Two round bodies of a folding drone arm meet face to face at x = 0. In flight a nut clamps them. When the nut is off, this part alone joins them, and the arm swings 98° on it.

Each body has a slot 7.9 mm wide and 8.5 deep from its face, crossed by a 3 mm hardened dowel 4 mm from the face, so the dowels stand at x = −4 and x = +4. The part must stay still in the body on the −x side and let the other turn. It must never stop the faces from closing. Wires pass 3.5 mm to one side of the line through the dowels, and the nut slides by 4.6 mm to the other side.

An unlocked arm held out straight droops with 1.6 N·m across the slot's width. Expect years of folding in grit and spray. Yearly need: 80.

Everything here is small and rubs on hard pins, so I choose 420 stainless, cut from plate, drilled, hardened and then ground on faces and holes. It is 7.8 mm thick in the 7.9 mm slots, which keeps the arm's droop small.

The eyes are 3.2 mm on 3 mm dowels. That play is deliberate: the clamped faces meet before the link pulls tight. At 6.6 mm wide, the link stays 0.2 mm clear of the wires' passage and 1.3 mm clear of the nut.

The −x end is square and stops 0.3 mm short of the slot's floor, giving a good area to bond so that it can't turn. The other end is round, 3.3 mm in radius, for the swing. Across an eye 3.4 mm of width remains: 1.6 N·m / 34 mm³ is about 47 MPa.

The part in FreeCAD (millimetres):

```python
"""Fold link. Bonded and pinned in the body on the -x side, so that only the other body swings."""

import FreeCAD as App
import Part
from FreeCAD import Vector

HINGE_X = 4
LINK_T = 7.8
LINK_W = 6.6
SLOT_DEPTH = 8.5
LINK_RUN = 3.2

x_end = 0.3 - SLOT_DEPTH
r = LINK_W / 2

outline = Part.Wire([
    Part.makePolygon([
        Vector(HINGE_X, r, 0),
        Vector(x_end, r, 0),
        Vector(x_end, -r, 0),
        Vector(HINGE_X, -r, 0),
    ]),
    Part.Arc(Vector(HINGE_X, -r, 0), Vector(HINGE_X + r, 0, 0), Vector(HINGE_X, r, 0)).toShape(),
])
link = Part.Face(outline).extrude(Vector(0, 0, LINK_T))

for x in (-HINGE_X, HINGE_X):
    link = link.cut(Part.makeCylinder(LINK_RUN / 2, LINK_T + 2, Vector(x, 0, -1)))

result = link
Part.show(result)
```
